Skin for the top-hung service door on the robot's right side. Sizes are (y forward from midway between the front and rear tracks, z up from the ground); x is from the centreline.

It covers a frame opening from (−165, 410) to (610, 932), frame face x = 444. The hinge sets the skin's outside at x = 478, with M5 screws at z = 970, y = −150, 90, 330, 570. Fittings: M19 locks (40, 432), (490, 432); M12 camera (165, 780); M12 mist nozzles (−102, 503), (253, 503), (594, 503); marker lamp (730, 412), with M4 nuts 42 mm to each side.

Cooling air enters behind three slotted cowls above z = 530: y −175 to −25, 25 to 440, 463 to 757. Embers must stay out. Ahead, a cage pipe 88.9 mm across, its axis at x = 430, falls at 45° from (620, 1045) to (775, 890), then runs straight down to z = 678 and bends inboard. Stay behind y = 800.

The lifting spring allows the bare skin 40 N m, held level. Heat and spray; 40 a year.

Sheet of 2 mm DC01 makes a skin of about 9.4 kg, with its front strip and mesh. Held level, its weight acts some 0.32 m from the hinge and takes 29 of the 40 N m.

The skin has to stand 34 mm off the frame. Flanges of that depth along the bottom and the rear edge close the gap on those sides and stiffen the sheet. The hinge stiffens the top. The front edge stays flat, and its upper corner is cut at 45° to follow the cage pipe.

That edge alone would leave up to 32 mm between skin and frame open to embers ahead of the opening. A front strip closes it, 2 mm thick and 32 mm deep, bent once and welded inside the skin. It runs from the bottom flange's front end up y = 720 to z = 870, and on at 45° to the hinge's end, 8 mm clear of the cage pipe. The marker lamp's lead passes it through an 8 mm hole, in a snug silicone grommet. At the hinge's two ends up to 13 mm would still stand open, so glass-fibre rope is packed in there and glued to the frame.

Behind the cowls I cut upright slots only 4 mm wide, at a 7 mm pitch, so that air passes and larger embers don't. They come in up to three tiers with 6 mm bridges, which keep the strips short and stiff. The last stand at y = 712, as any further on would open under or ahead of the front strip.

Embers under 4 mm would pass the slots alone. Stainless mesh with 2 mm openings, of 0.5 mm wire, is therefore spot-welded over them on the skin's outside, before the cowls go on. It leaves 64% of their area open. Finer sparks still pass; 2 mm is the widest opening that AS 3959 allows in ember screens on buildings.

Beside the camera the skin stays whole: 7 mm holes there, with nothing behind them, would let in embers that the slots stop.

All openings are cut by laser in the flat. Cut edges are brushed round to 0.3 mm before bending, as the sheet is too large to tumble.

One test is open: the mesh and the closed front both take cooling air from the engine, so its cooling has to be tried with them.

The model, in CadQuery:

```python
"""Right door: x is forward, y up from the ground, and z = 0 the skin's outside, 478 from the centreline."""

import math
import cadquery as cq

RAIL_X = 440  # outer face
CLINCH = {4: (5.4, 7.9, 2), 5: (6.4, 8.7, 2), 6: (8.7, 11, 4)}  # self-clinching nuts (the hardened kind in stainless): hole, body and height
SEAM_GAP = 0.25
SKIN = 2
SIDE_T = 4
SIDE_X = RAIL_X + SIDE_T  # the face that doors and panels lie on
DOOR_X = 478
DOOR_REAR = -200
DOOR_BOTTOM = 392
DOOR_TOP = 984
DOOR_LOCKS = [(490, 432), (40, 432)]
SIDE_CAMERA = (165, 780)
MIST_HEADS = [(594, 503), (253, 503), (-102, 503), (-456, 497)]
MARKERS = [(730, 412), (-575, 410)]
TRIMS = {  # the slotted face (top front, top rear, bottom rear, bottom front); its height; the spread of its top, rear and front bevels
    "front": ([(742, 719), (639, 713), (463, 530), (757, 530)], 27, 28, 48, 10),
    "long": ([(440, 694), (25, 666), (92, 530), (280, 530)], 27, 26, 25, 12),
    "middle": ([(-88, 660), (-175, 655), (-175, 530), (-25, 530)], 27, 22, 16, 10),
    "fourth": ([(-340, 637), (-399, 634), (-459, 514), (-333, 514)], 20, 18, 18, 10),
    "last": ([(-494, 624), (-608, 616), (-612, 514), (-545, 514)], 20, 16, 12, 10),
}
DOOR_TRIMS = ("front", "long", "middle")
BEND = 2 * SKIN  # outer radius of the bends; the inner one is SKIN

HINGE_SCREWS = (-150, 90, 330, 570)
HINGE_DOOR_Z = 970

LAMP_SCREWS = [(-42, 0), (42, 0)]
VENT_W, VENT_PITCH, VENT_TIERS = 4, 7, [(536, 594), (600, 658), (664, 712)]  # too narrow for a brand; mesh with 2 mm openings goes over them
STRIP_SINK = 0.5  # how far the front strip's welded edges reach into skin and flange
FRONT_STRIP = [(720, DOOR_BOTTOM + SKIN - STRIP_SINK), (720, 870), (613, 977)]  # its front face, from the bottom flange to the hinge's end
LEAD_HOLE = 8  # in the strip, for the grommet of the marker lamp's lead


def vent_slots(face):
    """Upright slots in the skin behind a trim's face, as (x, from, to)."""
    (front, top_front), (rear, top_rear), (rear_foot, bottom), (front_foot, _) = face
    for x in range(min(rear, rear_foot) + VENT_W, max(front, front_foot) - VENT_W, VENT_PITCH):
        low, high = bottom, top_rear + (top_front - top_rear) * (x - rear) / (front - rear)
        for head, foot, top, way in ((front, front_foot, top_front, 1), (rear, rear_foot, top_rear, -1)):
            if head != foot:
                edge = bottom + (top - bottom) * (x - foot) / (head - foot)
                low, high = (max(low, edge), high) if way * (head - foot) > 0 else (low, min(high, edge))
        yield from ((x, round(max(a, low)), round(min(b, high))) for a, b in VENT_TIERS if min(b, high) - max(a, low) > 20)


def make_flange(plane, origin, length, way, depth):
    """A flange and its bend, from origin towards the door's lower rear corner, where a seam is left for welding."""
    s = math.sqrt(0.5)
    bend = (
        cq.Workplane(plane, origin=origin)
        .moveTo(BEND, 0)
        .lineTo(BEND, -SKIN)
        .threePointArc((BEND - SKIN * s, -BEND + SKIN * s), (SKIN, -BEND))
        .lineTo(0, -BEND)
        .threePointArc((BEND - BEND * s, -BEND + BEND * s), (BEND, 0))
        .close()
        .extrude(way * (length - BEND))
    )
    return (
        cq.Workplane(plane, origin=origin)
        .moveTo(0, -depth)
        .rect(SKIN, depth - BEND, centered=False)
        .extrude(way * (length - SKIN - SEAM_GAP))
        .union(bend)
    )


def make_strip(depth):
    (x, foot), (_, knee), (end_x, end_y) = FRONT_STRIP
    step = SKIN * math.sqrt(0.5)
    inner_knee = knee - SKIN * math.tan(math.radians(22.5))
    middle = -(SKIN + depth) / 2
    return (
        cq.Workplane("XY", origin=(0, 0, STRIP_SINK - SKIN))
        .polyline([*FRONT_STRIP, (end_x - step, end_y - step), (x - SKIN, inner_knee), (x - SKIN, foot)])
        .close()
        .extrude(SKIN - STRIP_SINK - depth)
        .edges("|Z")
        .edges(cq.selectors.NearestToPointSelector((x, knee, middle)))
        .fillet(BEND)
        .edges("|Z")
        .edges(cq.selectors.NearestToPointSelector((x - SKIN, inner_knee, middle)))
        .fillet(SKIN)
        .cut(
            cq.Workplane("YZ", origin=(x, MARKERS[0][1] + 2, middle))
            .circle(LEAD_HOLE / 2)
            .extrude(-SKIN)
        )
    )


def make_right_door():
    depth = DOOR_X - SIDE_X
    rear, bottom = DOOR_REAR + BEND, DOOR_BOTTOM + BEND
    front = FRONT_STRIP[0][0]
    face = [(rear, bottom), (790, bottom), (790, 560), (740, 860), (616, DOOR_TOP), (rear, DOOR_TOP)]

    skin = cq.Workplane("XY").polyline(face).close()
    for which in DOOR_TRIMS:
        for x, low, high in vent_slots(TRIMS[which][0]):
            if x < front - VENT_W:
                skin = skin.moveTo(x, (low + high) / 2).rect(VENT_W, high - low)
    skin = skin.extrude(-SKIN)

    door = (
        skin
        .union(make_flange("YZ", (front, DOOR_BOTTOM, 0), front - DOOR_REAR, -1, depth))
        .union(make_flange("XZ", (DOOR_REAR, DOOR_TOP, 0), DOOR_TOP - DOOR_BOTTOM, 1, depth))
        .union(make_strip(depth))  # shuts the gap to the frame ahead of its opening
    )

    marker_x, marker_y = MARKERS[0]
    holes = [
        (19.2, DOOR_LOCKS),
        (12.5, [SIDE_CAMERA, *MIST_HEADS[:3]]),
        (5.5, [(x, HINGE_DOOR_Z) for x in HINGE_SCREWS]),
        (9, [MARKERS[0]]),
        (CLINCH[4][0], [(marker_x + x, marker_y + y) for x, y in LAMP_SCREWS]),
    ]
    for diameter, points in holes:
        door = door.cut(cq.Workplane("XY").pushPoints(points).circle(diameter / 2).extrude(-SKIN))
    return door


result = make_right_door()
```
